- Lets one person open and shut a water valve with both hands; it turns at fixed height.
- Datum: underside of the hub, on the axis, z up.
- Driving nut below: hexagon 31 mm across flats from z = 0 to 21.5, standing on a shoulder at z = 0, then an M30x1.5 thread up to z = 38.7 for a 0.8 mm plate and a 7 mm slotted nut.
- A 45 mm thrust washer lies 0.3 mm under the hub and takes 5.5 kN from it when opening.
- Neighbouring wheels stand at 250 mm centres with at least 35 mm between rims.
- Shutting takes up to 49 N m; no more than 300 N a hand.
- The way to shut, clockwise, must be marked for good.
- Damp rooms, gloved hands. 4,000 a year.

Spacing and hand force settle the diameter between them. At 210 mm the gap is 40 mm. Hands at mid-rim, 190 mm apart, need 49 / 0.19 = 258 N. A 180 mm wheel with the same rim would need 306 N, and a 220 mm one would leave only 30 mm.

The wheel is sand cast flat in ductile iron and epoxy coated. Three spokes, 25 mm wide, blend into the rim with 13 mm radii. The rim is 20 × 20 mm with rounded edges, and rim and hub have draft from a flat parting.

The hub is 45 mm across, which leaves 4 to 4.5 mm of iron outside the hexagon's corners. It is 24 mm high, 2.5 mm more than the hexagon, so the nut clamps the hub itself. Only the hub is machined: faced, bored and broached to 31.2 mm.

Hollows 1.2 mm deep in the rim's top give gloves some grip, and the arrow is sunk to the same depth, where wear won't reach it soon.

CAD program (CadQuery, mm):

```python
"""Handwheel."""

import math
import cadquery as cq

HEX_AF = 31
WHEEL_D, RIM_W, RIM_TOP, RIM_H, RIM_EDGE, PADS, PAD_DEPTH, PAD_LIP = 210, 20, 38, 20, 2.5, 6, 1.2, 3
WHEEL_PARTING = RIM_TOP - RIM_H + RIM_EDGE  # flat, so the rim is as deep inside as outside
HUB_D = 45
HUB_H = 24
HUB_AF = HEX_AF + 0.2
SPOKE_W, SPOKE_BLEND, SPOKE_LINE = 25, 13, [(0, 1), (48, 3.5), (100, -2)]  # its middle line, slightly swept
SPOKE_TOP, SPOKE_BOTTOM = [(15, 20.5), (55, 27.5), (95, 31)], [(15, 9), (55, 16.5), (95, 19)]  # radius, height
FLUTE_R, FLUTE_L, FLUTE_DEPTH, FLUTE_SLOPE = 24, 54, 0.7, 7.5  # the shallow hollow along each spoke
ARROW_R, ARROW = 94, [(-17, 0), (-10, 3), (-10, 0.8), (5, 0.8)]  # half of the arrow that shows the way to shut


def flared(outline, height, angle):
    """A solid that widens upwards from its outline, with sharp corners."""
    top = outline.offset2D(height * math.tan(math.radians(angle)), "intersection")[0]
    return cq.Workplane(obj=cq.Solid.makeLoft([outline, top.translate(cq.Vector(0, 0, height))]))


def wheel_casting():
    """Rim, hub and spokes, before the hub is pierced."""
    outer, inner, low = WHEEL_D / 2, WHEEL_D / 2 - RIM_W, RIM_TOP - RIM_H
    spoke_angles = (90, 210, 330)

    wheel = (
        cq.Workplane("YZ")
        .moveTo(*SPOKE_TOP[0])
        .threePointArc(SPOKE_TOP[1], SPOKE_TOP[2])
        .lineTo(*SPOKE_BOTTOM[2])
        .threePointArc(SPOKE_BOTTOM[1], SPOKE_BOTTOM[0])
        .close()
        .revolve(360, (0, 0, 0), (0, 1, 0))
    )

    spoke = (
        cq.Workplane()
        .moveTo(*SPOKE_LINE[0])
        .threePointArc(SPOKE_LINE[1], SPOKE_LINE[2])
        .offset2D(SPOKE_W / 2)
        .val()
    )
    windows = cq.Sketch().circle(inner + 3).circle(HUB_D / 2 - 3, mode="s")
    for angle in spoke_angles:
        windows = windows.face(spoke, angle=angle, mode="s")
    windows = (
        windows.clean()
        .vertices()
        .filter(lambda v: v.Center().Length > inner)
        .fillet(SPOKE_BLEND)
        .reset()
        .vertices()
        .filter(lambda v: v.Center().Length < HUB_D / 2)
        .fillet(5)
        .reset()
    )
    wheel = wheel.cut(cq.Workplane().placeSketch(windows).extrude(RIM_TOP))
    window_edges = [
        edge
        for face in wheel.faces().vals()
        for wire in face.innerWires()
        if wire.Length() > WHEEL_D
        for edge in wire.Edges()
    ]
    wheel = wheel.newObject(window_edges).fillet(RIM_EDGE)

    section = (
        cq.Sketch()
        .polygon([(inner, low), (outer, low), (outer - 0.7, RIM_TOP), (inner + 0.7, RIM_TOP), (inner, low)])
        .vertices()
        .fillet(RIM_EDGE)
        .reset()
    )
    rim = cq.Workplane("XZ").placeSketch(section).revolve(360, (0, 0, 0), (0, 1, 0))
    hub = (
        cq.Workplane("XZ")
        .polyline([(0, 0), (HUB_D / 2 - 0.5, 0), (HUB_D / 2, WHEEL_PARTING), (HUB_D / 2 - 0.1, HUB_H), (0, HUB_H)])
        .close()
        .revolve(360, (0, 0, 0), (0, 1, 0))
    )
    wheel = wheel.union(rim).union(hub)

    # the hollows between the pads of the rim
    half = outer * math.tan(math.radians(90 / PADS)) - 1
    sector = (
        cq.Sketch()
        .polygon([(5, 0), (outer, -half), (outer, half), (5, 0)])
        .circle(outer - PAD_LIP - 2, mode="i")
        .clean()
    )
    hollow = flared(sector.wires().val(), PAD_DEPTH + 0.2, 55).translate((0, 0, RIM_TOP - PAD_DEPTH))
    for i in range(PADS):
        wheel = wheel.cut(hollow.rotate((0, 0, 0), (0, 0, 1), i * 360 / PADS))

    arrow = cq.Workplane().polyline(ARROW + [(x, -y) for x, y in ARROW[:0:-1]]).close().val()
    wheel = wheel.cut(flared(arrow, PAD_DEPTH + 0.2, 30).translate((0, -ARROW_R, RIM_TOP - PAD_DEPTH)))

    radius, height = SPOKE_TOP[1]
    flute = (
        cq.Workplane("YZ", origin=(-FLUTE_L / 2, 0, FLUTE_R - FLUTE_DEPTH))
        .circle(FLUTE_R)
        .extrude(FLUTE_L)
        .rotate((0, 0, 0), (0, 1, 0), -FLUTE_SLOPE)
        .translate((radius, SPOKE_LINE[1][1] - 1, height))
    )
    for angle in spoke_angles:
        wheel = wheel.cut(flute.rotate((0, 0, 0), (0, 0, 1), angle))
    return wheel


wheel = wheel_casting().cut(
    cq.Workplane().polygon(6, HUB_AF / math.cos(math.pi / 6)).extrude(HUB_H)
)

result = wheel
```
